We need the sheet that closes the top of a jar stirrer's wet chamber and carries the lift drive. Datum: x from the middle, y from the front, z from the bench. It spans x ±562.5 between side walls and y 1.2 to 249 between front skin and rear cover, underside at z 370.

- Eight ⌀8 stirring shafts at y 112, pitch 139, symmetrical; their ⌀14 guard bushes float by 0.3.
- Guide rods at x ±539.5, y 112, M6 from below; each pushes sideways with 120 N at worst.
- Reducer with motor, 1.9 kg, four M6 at x ±22, y 152 and 223; torque 1.5 N·m, peak 6.
- Hood rail, M4 from below at y 14, x −473, ±120, ±150, ±345, ±423, ±435, 357, 507, 521.
- Rear cover, M4 at x ±250, z 381.

Within 4 of the walls, parts move down to z 396. Splashes from below; 100 a year.

The drive's weight and torque are small, but they act in the middle of a sheet more than a metre long. Stiffness therefore has to come from folds. I make a shallow pan of 1.5 mm 304, cut by laser and bent up on three sides.

The rear rim is 18 mm high and also takes the cover's two clinch nuts. The side rims are 16 mm high and give a face to weld to the walls. The front stays flat for the hood's rail.

The shaft holes are 14.6 mm, so each 14 mm bush can find its shaft within 0.3 mm all round. Rods and reducer get 6.6 mm clearance holes. The fourteen rail holes are 5.5 mm for M4 screws, because rail and roof are separate folded pieces whose errors add up.

The model, in CadQuery:

```python
"""Roof. The chamber's roof carries the lift."""

import cadquery as cq

DEPTH = 250
SKIN_T = 1.2
CHASSIS_T = 1.5
COVER_T = 1
OPENING_W = 1125
LINTEL = 370
PAN_RIM = 18
WALL_X = OPENING_W / 2  # the chamber's side faces
REAR_Y = DEPTH - COVER_T  # seat of the rear cover
RAIL_SCREW_Y = 14
RAIL_SCREWS = [(x, RAIL_SCREW_Y) for x in (-473, *(side * x for side in (-1, 1) for x in (120, 150, 345, 423, 435)), 357, 507, 521)]  # pan heads under the roof's front edge
ROOF_SCREWS = [(x, LINTEL + 11) for x in (-250, 250)]
STATIONS, PITCH, ROW_Y = 8, 139, 112
STATION_X = [(k - (STATIONS - 1) / 2) * PITCH for k in range(STATIONS)]
BUSH_D = 14
BUSH_FLOAT = 0.3  # a bush finds its shaft within this
GUIDE_X = 539.5
REDUCER_SCREWS = [(x, y) for x in (-22, 22) for y in (-27, 44)]
CROSS_Y = 179
CLEAR = {3: 3.4, 4: 4.5, 5: 5.5, 6: 6.6}  # ISO 273 medium
CLINCH = {3: (4.2, 6.3, 1.5), 4: (5.4, 7.9, 2), 5: (6.4, 8.7, 2)}  # hole, body and height of self-clinching nuts
WIDE = {4: 5.5, 5: 6.6}  # these take up the tolerance between folded and welded sheets
X, Y, Z = cq.Vector(1, 0, 0), cq.Vector(0, 1, 0), cq.Vector(0, 0, 1)


def flange(edge, out, up, length, height, t):
    """A square flange. edge is the middle of its outside corner; the sheet runs along out and folds toward up."""
    return (
        cq.Workplane(cq.Plane(origin=edge, xDir=out, normal=out.cross(up)))
        .moveTo(-3 * t, 0)
        .lineTo(-2 * t, 0)
        .tangentArcPoint((0, 2 * t), relative=False)
        .lineTo(0, height)
        .lineTo(-t, height)
        .lineTo(-t, 2 * t)
        .tangentArcPoint((-2 * t, t), relative=False)
        .lineTo(-3 * t, t)
        .close()
        .extrude(length / 2, both=True)
    )


length, depth = OPENING_W - 4 * CHASSIS_T, REAR_Y - SKIN_T - 2 * CHASSIS_T
roof = (
    cq.Workplane("XY", origin=(0, SKIN_T, LINTEL))
    .box(length, depth, CHASSIS_T, centered=(True, False, False))
    .copyWorkplane(cq.Workplane("XY", origin=(0, 0, LINTEL + CHASSIS_T)))
    .pushPoints([(x, ROW_Y) for x in STATION_X])
    .hole(BUSH_D + 2 * BUSH_FLOAT)
    .pushPoints(RAIL_SCREWS)
    .hole(WIDE[4])
    .pushPoints([(x, CROSS_Y + y) for x, y in REDUCER_SCREWS] + [(side * GUIDE_X, ROW_Y) for side in (-1, 1)])
    .hole(CLEAR[6])
)
roof = roof.union(flange((0, REAR_Y, LINTEL), Y, Z, length - 4, PAN_RIM, CHASSIS_T))
for side in (-1, 1):
    roof = roof.union(flange((side * WALL_X, SKIN_T + depth / 2, LINTEL), X * side, Z, depth - 4, PAN_RIM - 2, CHASSIS_T))
roof = roof.cut(
    cq.Workplane("XZ", origin=(0, REAR_Y, 0)).pushPoints(ROOF_SCREWS).circle(CLINCH[4][0] / 2).extrude(3)
)

result = roof
```
